A steering handle rocks sideways, and this part carries that motion out to two links, 218 mm to the left and right of its middle. A stem fitting sits on top of it and a pivot fitting below, each on a flat face at least 20 mm deep fore and aft and 46 mm wide. Two M6 screws, 17 mm to each side of the middle, come up through the pivot fitting and this part into threads in the stem fitting. At each end a fitting plugs in with a square shank, 15.7 mm wide and 22 mm long, and shoulders 224 mm from the middle. An M5 screw from the rear holds each shank, 11 mm in from its shoulder. Steering puts 70 N on the links, up on one side and down on the other, 44 degrees away from square to those flat faces. The hand also tips the stem fitting fore and aft with 36 N m, which passes through to the pivot fitting. It lives outdoors, and 100 are needed a year.

Flat faces above and below, and square shanks at the ends, call for square tube. A standard 20 by 20 by 2 mm section of 6063-T6 has a 16 mm opening that takes the shanks with 0.3 mm of play, and it can't turn in the fittings as a round tube could. It is sawn to 448 mm, from shoulder to shoulder.

Steering bends it most at an M6 hole, where 70 × 201 = 14 N m acts at 44 degrees to the section and gives 14,000 × (0.72/573 + 0.69/777) = 30 MPa. Tipping asks more: 36 N m over the 9 mm from the screws to a side wall puts 4 kN on that wall, or 43 MPa over 46 mm of length. A 2 mm wall bears that.

Drilling in a jig is the only other work. Two 6.6 mm holes go right through from top to bottom. At each end a 5.5 mm hole goes through the rear wall alone, since the M5 screw threads into the shank. The metal stays bare, as 6063 resists weather well.

CAD program (FreeCAD, mm):

```python
"""Crossbar."""

import FreeCAD as App
import Part
from FreeCAD import Vector

BAR = 20
BAR_WALL = 2
BAR_HALF = 224
PLUG_L = 22
BOSS_BOLT_X = 17
CLEAR = {3: 3.4, 4: 4.5, 5: 5.5, 6: 6.6, 8: 9}

bar = Part.makeBox(2 * BAR_HALF, BAR, BAR, Vector(-BAR_HALF, -BAR / 2, -BAR / 2))
bar = bar.makeFillet(1, [e for e in bar.Edges if abs(e.CenterOfMass.x) < 0.001])

bore = BAR - 2 * BAR_WALL
cuts = [Part.makeBox(2 * BAR_HALF, bore, bore, Vector(-BAR_HALF, -bore / 2, -bore / 2))]
for x in (-BOSS_BOLT_X, BOSS_BOLT_X):
    cuts.append(Part.makeCylinder(CLEAR[6] / 2, BAR, Vector(x, 0, -BAR / 2)))
for s in (-1, 1):
    start = Vector(s * (BAR_HALF - PLUG_L / 2), BAR / 2 - 1.5 * BAR_WALL, 0)
    cuts.append(Part.makeCylinder(CLEAR[5] / 2, 3 * BAR_WALL, start, Vector(0, 1, 0)))

for tool in cuts:
    bar = bar.cut(tool)

result = bar
Part.show(result)
```
